- The secondary of a 250/5 A metering transformer: 5 A rated, 6 A without end.
- It goes round a steel ring of 42.5 mm bore, 49.5 mm outside and 25 mm width, with 0.9 mm edges and 0.25 mm of epoxy on every face.
- With 50 equal turns the output is estimated 0.65% low; the class allows 0.5%.
- Tape and a case sleeve follow inside the bore, so at least 38.5 mm must stay open there.
- Both ends leave at the top of the ring. They run to solder eyes 15.5 mm either side of the centre line, one 7.5 mm in front of the ring's mid plane and the other 7.5 mm behind.
- Resistance counts: every 0.01 Ω adds 0.05 V to what the core must support.
- Yearly need: 100,000.

A whole turn is 2% of the output, too coarse a step to mend a 0.65% error. So two enamelled wires are wound in hand, 1.12 and 0.8 mm. The thin one holds 34% of the copper and stops at 49 turns, which raises the output by 0.68%.

Together they have 1.49 mm², or 4.0 A/mm² at 6 A. One wire of that area would be 1.38 mm thick before its enamel and could not make the part turn.

A toroidal shuttle machine lays them in a single layer. They fill 104 of the 122 mm round the bore, and with the epoxy the build is 1.65 mm, leaving 39.2 mm open. Start and finish stand 16° apart on top, tied across the middle of the gap. Varnish then fixes the turns.

The model, in FreeCAD:

```python
"""Winding. The ring's axis is Z, with its mid plane on z = 0 and its front toward +Z; its top is toward +Y."""

from math import radians, sin, sqrt
import FreeCAD as App
import Part
from FreeCAD import Vector

CASE_H = 65
CASE_D = 35
TOP = CASE_H / 2
CORE_ID, CORE_OD, CORE_W, CORE_EDGE_R = 42.5, 49.5, 25, 0.9
CORE_COAT = 0.25
WINDING_T = 1.4
WOUND = CORE_COAT + WINDING_T
UNWOUND = 16  # degrees between start and finish, on top
TAIL_X = (CORE_OD / 2 + WOUND) * sin(radians(UNWOUND / 2))
TIE_W = 3


def coil_ring(grow=0):
    """The core, and all that lies up to grow off it."""
    x0, x1 = CORE_ID / 2 - grow, CORE_OD / 2 + grow
    z = CORE_W / 2 + grow
    r = CORE_EDGE_R + grow
    m = r * (1 - sqrt(0.5))  # from a side to the middle of a corner's arc
    edges = [
        Part.LineSegment(Vector(x0 + r, 0, -z), Vector(x1 - r, 0, -z)),
        Part.Arc(Vector(x1 - r, 0, -z), Vector(x1 - m, 0, -z + m), Vector(x1, 0, -z + r)),
        Part.LineSegment(Vector(x1, 0, -z + r), Vector(x1, 0, z - r)),
        Part.Arc(Vector(x1, 0, z - r), Vector(x1 - m, 0, z - m), Vector(x1 - r, 0, z)),
        Part.LineSegment(Vector(x1 - r, 0, z), Vector(x0 + r, 0, z)),
        Part.Arc(Vector(x0 + r, 0, z), Vector(x0 + m, 0, z - m), Vector(x0, 0, z - r)),
        Part.LineSegment(Vector(x0, 0, z - r), Vector(x0, 0, -z + r)),
        Part.Arc(Vector(x0, 0, -z + r), Vector(x0 + m, 0, -z + m), Vector(x0 + r, 0, -z)),
    ]
    profile = Part.Face(Part.Wire([e.toShape() for e in edges]))
    return profile.revolve(Vector(0, 0, 0), Vector(0, 0, 1), 360)


# the room that the turns and the core's coat under them fill
winding = coil_ring(WOUND).cut(coil_ring())

# the gap between start and finish, which are tied across its middle
gap_h = (CASE_D - TIE_W) / 2
for z in (TIE_W / 2, -CASE_D / 2):
    winding = winding.cut(Part.makeBox(2 * TAIL_X, TOP, gap_h, Vector(-TAIL_X, CORE_ID / 2, z)))

result = winding
Part.show(result)
```
